Wires run through an open channel under each folding arm of a toy quadcopter, and this part closes it; 800,000 are needed a year. Measured in mm from the fold axis outward and from the beam's underside upward, the channel has a rebate 8.4 wide and 1.05 deep, and beyond x 5.5 narrows above it to 7.7; a 6.3 hub stands at x 0, a 3.3 boss at x 16, and a 3.2 boss with a 1.1 pilot hole at x 10 ends at height 2.2. Four wires of up to 0.65 must pass beside that middle boss, nothing may stand below the beam, and when a user forces the open arm against its stop the beam's thin side wall is pressed inward near the hub.

The rebate suggests a flat strip: 1.0 mm thick and 8.24 mm wide, moulded in ABS like the arm. The screw draws it up against the arm's middle boss, and 1.05 − 1.0 = 0.05 mm stays free under the ledges on both sides. With only 0.08 mm of play per side, it also props the beam's wall when the arm is forced against its stop.

Both ends are hollowed, one round the hub and one round the outer boss, so the strip cannot turn about its single screw.

The screw's head has to sink in, and 1 mm of thickness cannot hide it. A 4.9 mm boss therefore rises to meet the arm's boss at 2.2 mm. Its pocket is 1.2 mm deep and leaves 1.0 mm under the head. Beside the boss, (7.7 − 4.9) / 2 = 1.4 mm stays free on each side, enough for the wires one above the other.

The part in CadQuery (millimetres):

```python
"""Arm cover. x runs outward from the fold axis; the beam's underside lies at z = 26, and z points up into the channel."""

import math
import cadquery as cq

THIN = 1.0
DRAFT = 1.0
SMALL_CLEAR = 1.6
SMALL_HEAD = 2.9
SMALL_BOSS = 3.2
BEAM_W = 10.5
BEAM_BOTTOM = 26
BEAM_TOP = 33
HUB_D = 6.3
FOOT_SCREWS = (16, 47.2)
COVER_SCREW_X = 10


def tan(degrees):
    return math.tan(math.radians(degrees))


def counterbore(at, z0, seat, z1, head, clear):
    """A screw's way from the outside at z0 to its seat, and on to z1."""
    return (
        cq.Workplane("XZ", origin=(at[0], at[1], 0))
        .polyline([
            (0, z0),
            (head / 2 + abs(seat - z0) * tan(DRAFT), z0),
            (head / 2, seat),
            (clear / 2, seat),
            (clear / 2 - 0.04, z1),
            (0, z1),
        ])
        .close()
        .revolve(360, (0, 0), (0, 1))
    )


half, at = BEAM_W / 2 - THIN - 0.13, (COVER_SCREW_X, 0)
x0, x1 = 1.8, FOOT_SCREWS[0] + 1

plate = (
    cq.Workplane("XY", origin=((x0 + x1) / 2, 0, BEAM_BOTTOM))
    .placeSketch(cq.Sketch().rect(x1 - x0, 2 * half).vertices().fillet(0.3))
    .extrude(THIN, taper=DRAFT)
)
boss = (
    cq.Workplane("XY", origin=(at[0], at[1], BEAM_BOTTOM + 0.5))
    .circle((SMALL_HEAD + 2) / 2)
    .extrude(1.7, taper=DRAFT)
)
hub = cq.Workplane("XY", origin=(0, 0, BEAM_BOTTOM)).circle((HUB_D + 0.2) / 2).extrude(BEAM_TOP - BEAM_BOTTOM)
foot = (
    cq.Workplane("XY", origin=(FOOT_SCREWS[0], 0, BEAM_BOTTOM))
    .circle((SMALL_BOSS + 0.4) / 2)
    .extrude(BEAM_TOP - BEAM_BOTTOM)
)

result = (
    plate.union(boss)
    .cut(hub)
    .cut(foot)
    .cut(counterbore(at, BEAM_BOTTOM, BEAM_BOTTOM + 1.2, BEAM_BOTTOM + 2.2, SMALL_HEAD, SMALL_CLEAR))
)
```
